- Job: carry the front roller of a floor robot and let it trail in any direction.
- Datum: swivel axis, floor at z 0.
- Steel stem, 3.96 mm in diameter, fixed in this part from z 18.5 to 23. A 5.8 mm collar on it sits on the part at z 23 and turns against the chassis at z 24.
- Roller 18 mm in diameter and 13 mm wide, axis level at z 9 and 9 mm behind the swivel, on a 3 mm steel pin 20 mm long, knurled at one end.
- The part turns endlessly in a round well of 38.4 mm, open below, roof at z 24.
- Load: about 10 N upwards at the roller in a hard stop.
- Hair and grit are everywhere. The owner pulls stem, part and roller out together to clean them.

A load of 10 N at 9 mm of trail puts only 90 N mm on the stem, so a plastic fork will do. Acetal takes pressed pins well and slides if it touches the well. It is injection moulded, with two slides for the pin holes.

The stem is pressed into a 3.93 mm bore, 4.5 mm long, in a central hub. Two cheeks, 2.6 mm thick, stand 0.4 mm clear of the roller on each side. Their 2.97 mm holes hold the pin, with 2.5 mm of material round it.

An open fork would leave the swivel bare to hair. The top is therefore a shallow cup 36 mm across, which fills the well but for a 1.2 mm gap and reaches down to z 15. Its wall is about 1.6 mm thick. The cup's roof stays about 3 mm above the roller, but behind the roller a full rim would come within 0.5 mm of it, and fluff and grit would jam there. The cup's wall is therefore cut away at the rear, 22 mm wide and from the rim up to z 18.5, which leaves about 3 mm between wall and roller too. The tightest place over the tread is then the hub's foot, at 1.8 mm. The cut also does away with a slit of 0.1 mm between the wall and the cheeks' rear corners, which would be too thin for the mould's steel. Its sides lean by 3 degrees, as the two halves of the mould shut on each other there.

The model, in CadQuery:

```python
"""Caster fork."""

import math
import cadquery as cq

DRAFT = 0.6
SHUT_OFF = 3  # lean of an edge along which the two halves of a mould shut on each other
TIGHT = 0.03
LEAD_IN = 0.3  # chamfer at the mouth of a seat


def polar(r, angle, about=(0, 0)):
    return (about[0] + r * math.cos(math.radians(angle)), about[1] + r * math.sin(math.radians(angle)))


def heading(p, q):
    return math.degrees(math.atan2(q[1] - p[1], q[0] - p[0]))


TRAIL = 9
CASTER_R = 9
CASTER_W = 13
FORK_D = 36
FORK_RIM = 15
STEM_D = 3.96
STEM_FOOT = 18.5
STEM_COLLAR = (5.8, 23)


def belt(plane, *circles):
    """The outline round circles (centre, radius), given anticlockwise."""
    turn = lambda a, b: heading(a[0], b[0]) - math.degrees(math.acos((a[1] - b[1]) / math.dist(a[0], b[0])))
    outline = cq.Workplane(plane)
    for i, (centre, r) in enumerate(circles):
        start = turn(circles[i - 1], (centre, r))
        end = turn((centre, r), circles[(i + 1) % len(circles)])
        first = polar(r, start, centre)
        outline = outline.lineTo(*first) if i else outline.moveTo(*first)
        outline = outline.threePointArc(polar(r, start + (end - start) % 360 / 2, centre), polar(r, end, centre))
    return outline.close()


r, top, rim, inner = FORK_D / 2, STEM_COLLAR[1], FORK_RIM, CASTER_W / 2 + 0.4

# an outline in (r, z), revolved about the upright axis; its seam lies to the rear
fork = (
    cq.Workplane(cq.Plane(origin=(0, 0, 0), xDir=(0, -1, 0), normal=(-1, 0, 0)))
    .moveTo(r - 1.6, rim)
    .lineTo(r, rim)
    .lineTo(r - 0.15, top - 3.5)
    .threePointArc((r - 1.1, top - 1.3), (r - 3.5, top - 0.3))
    .lineTo(4.2, top - 0.3)
    .lineTo(4.2, top)
    .lineTo(0, top)
    .lineTo(0, STEM_FOOT)
    .lineTo(3.8, STEM_FOOT)
    .lineTo(3.9, top - 2.1)
    .lineTo(r - 3.4, top - 2.1)
    .lineTo(r - 1.75, top - 3.8)
    .close()
    .revolve(360, (0, 0), (0, 1))
)

# opens the wall behind the roller, so that fluff and grit don't jam; the cheeks come after it and stay whole
opening = (
    cq.Workplane("XY", origin=(0, -(r + 1 + TRAIL) / 2, rim))
    .rect(22, r + 1 - TRAIL)
    .extrude(top - 4.5 - rim, taper=SHUT_OFF)
)
fork = fork.cut(opening)

# cheeks, drafted to their true thickness at the caster's axis
cheek_top = top - 1.5
upper = (cheek_top - CASTER_R) * math.tan(math.radians(DRAFT))
lower = CASTER_R * math.tan(math.radians(DRAFT))
slabs = (
    cq.Workplane("XZ")
    .polyline([
        (inner + lower, 0),
        (inner + 2.6 - lower, 0),
        (inner + 2.6 + upper, cheek_top),
        (inner - upper, cheek_top),
    ])
    .close()
    .extrude(16, both=True)
    .mirror("YZ", union=True)
)
side = belt("YZ", ((-TRAIL, CASTER_R), 4), ((3, top), 3), ((-10.4, top), 3)).extrude(12, both=True)
fork = fork.union(side.intersect(slabs))

# stem bore with a lead-in
fork = fork.faces(">Z").workplane(origin=(0, 0, top)).hole(STEM_D - TIGHT)
fork = fork.faces(">Z").edges(cq.selectors.RadiusNthSelector(0)).chamfer(LEAD_IN)

# caster pin holes
pin = cq.Workplane("YZ").moveTo(-TRAIL, CASTER_R).circle((3 - TIGHT) / 2).extrude(FORK_D / 2, both=True)
result = fork.cut(pin)
```
